Where a round cable leaves a plastic hood, water must not follow it in (IP65). The cable's jacket is 6.4 mm across. The hole is 8 mm across, square to a wall 1.8 mm thick; take the wall's inner face as datum.

Inside the hood, a metal ring with a 9.2 mm square flange is crimped on the cable and held 1 mm behind the datum. It takes all pull, push and twist, so your part only seals and keeps the jacket off the hole's edge. It goes on the cable first and is pushed into the hole from inside. Expect oil mist and about 90 °C. Each motor has two such exits: 60,000 pieces a year.

Oil and a squeezed fit point to NBR, compression-moulded from a weighed charge.

The bore equals the jacket, 6.4 mm, so the bush slides along the cable. The shank is 8.3 mm in an 8 mm hole; pressing it in closes the rubber on the jacket, and one squeeze seals both inside and outside. It is 2 mm long, so it lines the whole 1.8 mm wall and stands 0.2 mm proud. Its outer end is rounded by 0.4 mm to find the hole.

A flange 9.2 mm across and 1 mm thick stops it from going through. That thickness just fills the space between the wall and the metal ring, which then keeps the bush from backing out. The flange's face is also the mould's parting line.

The part in build123d (millimetres):

```python
"""Cable bush."""

from build123d import *

CABLE = 6.4
BUSH = (8.3, 2, 9.2, 1)  # shank, its length, flange, its thickness


def outline(points, plane=Plane.XY):
    """A sketch through corners (u, v) or (u, v, radius)."""
    with BuildSketch() as sketch:
        with BuildLine():
            Polyline(*[p[:2] for p in points], close=True)
        make_face()
        for u, v, *radius in points:
            if radius:
                fillet(sketch.vertices().sort_by_distance((u, v, 0))[0], radius[0])
    face = sketch.face()
    return plane * (face if face.normal_at().Z > 0 else -face)


def half_section(points):
    """A sketch to revolve, through corners (radius, z)."""
    return outline(points, Plane.XZ)


shank, long, flange, thick = BUSH
with BuildPart() as bush:
    revolve(half_section([(CABLE / 2, -thick), (flange / 2, -thick), (flange / 2, 0), (shank / 2, 0), (shank / 2, long, 0.4), (CABLE / 2, long)]))

result = bush.part
```
